- Second catch on the hand lever that locks a drone's folding arm. If the lever's toggle shakes loose, this part must still keep the lever on the arm.
- Arm tube: 40 mm outside, smooth carbon. Its axis is the datum.
- Lever tip: runs parallel to the tube, 14 mm wide, its faces 26 and 34 mm from the tube's axis. A groove 0.6 deep and 14.4 long is cut across the outer face, centred 12 mm before the tip.
- Motion: pressed onto the tube and pulled off sideways by a gloved hand, several times a day.
- Must go onto the lever without tools or glue, and be replaceable in the field.
- Vibration, pesticide mist, frost and sun.
- 4,000 a year.

One piece has to grip two things: the tube, which it leaves daily, and the lever, which it should never leave by itself. Hard TPU of 74 Shore D bends far enough for the first and is stiff enough for the second.

The jaw has the tube's own 40 mm bore and a 3.5 mm wall, and wraps 244 degrees. Its mouth is 40 sin 58° = 34 mm wide, so it must spring open by 6 mm to pass the tube. That makes the click and the hold; the pull-off force is to be tested.

Behind the jaw a block has a window of 7.4 x 14 mm. The lever is 8 mm thick at its tip and 7.4 mm in the groove, so the catch stretches over the tip and drops into place. It is 14 mm long, to fit the groove.

The section is the same all along, with half a degree of draft, so it is moulded against a flat plate in a simple tool.

CAD program (build123d, mm):

```python
"""Lever catch."""

from functools import cache
from math import cos, hypot, radians, sin
from build123d import *

CUT = Mode.SUBTRACT


def polar(radius, angle):
    return radius * cos(radians(angle)), radius * sin(radians(angle))


def four(x, y):
    return [(x, y), (-x, y), (-x, -y), (x, -y)]


TUBE_D = 40
LEVER_PIVOT = (-5, 43)
GRIP_H = 14
GRIP_IN = -17
GRIP_OUT = -9
CATCH_W = 14
CATCH_WALL = 3.5
CATCH_WRAP = 122
CATCH_NOTCH = 0.6


def outline(points):
    """A face through (x, y) points; a third figure rounds that corner."""
    face = Face(Wire.make_polygon([p[:2] for p in points]))
    for x, y, *radius in points:
        if radius:
            face = face.fillet_2d(radius[0], [min(face.vertices(), key=lambda v: hypot(v.X - x, v.Y - y))])
    return face


def oblong(length, width, radius=0, x=0, y=0):
    return outline([(x + a, y + b, radius) if radius else (x + a, y + b) for a, b in four(length / 2, width / 2)])


def prism(face, start, end, draft=0, on=Plane.XY):
    """The face drawn from start to end above the plane; it narrows by draft on the way."""
    face = face if face.normal_at().Z > 0 else -face
    rise = (0, 0, abs(end - start))
    solid = Solid.extrude_taper(face, rise, draft) if draft else Solid.extrude(face, rise)
    return on.location * Pos(0, 0, start) * (solid if solid.center().Z * (end - start) > 0 else solid.mirror(Plane.XY))


def slab(face, start, end, draft=0, on=Plane.XY, mode=Mode.ADD):
    add(prism(face, start, end, draft, on), mode=mode)


def jaw(bore, wall, start, end):
    """Part of a ring between two angles."""
    inner, outer, middle = bore / 2, bore / 2 + wall, (start + end) / 2
    arcs = [Edge.make_three_point_arc(polar(r, start), polar(r, middle), polar(r, end)) for r in (inner, outer)]
    return Face(Wire([*arcs, *(Edge.make_line(polar(inner, a), polar(outer, a)) for a in (start, end))]))


@cache
def make_lever_catch():
    """Of hard TPU, 74 Shore D. It snaps over the lever's tip, and round the tube: the second catch. About the tube's axis."""
    inner, outer = LEVER_PIVOT[1] + GRIP_IN, LEVER_PIVOT[1] + GRIP_OUT - CATCH_NOTCH
    with BuildSketch() as profile:
        add(jaw(TUBE_D, CATCH_WALL, -CATCH_WRAP, CATCH_WRAP))
        add(outline([(20.5, -GRIP_H / 2 - 2), (outer + 2, -GRIP_H / 2 - 2, 2), (outer + 2, GRIP_H / 2 + 2, 2), (20.5, GRIP_H / 2 + 2)]))
    with BuildPart() as catch:
        slab(profile.face(), -CATCH_W / 2, CATCH_W / 2, 0.5)
        slab(oblong(outer - inner, GRIP_H, x=(inner + outer) / 2), CATCH_W / 2, -CATCH_W / 2, 0.5, mode=CUT)
    return catch.part


result = make_lever_catch()
```
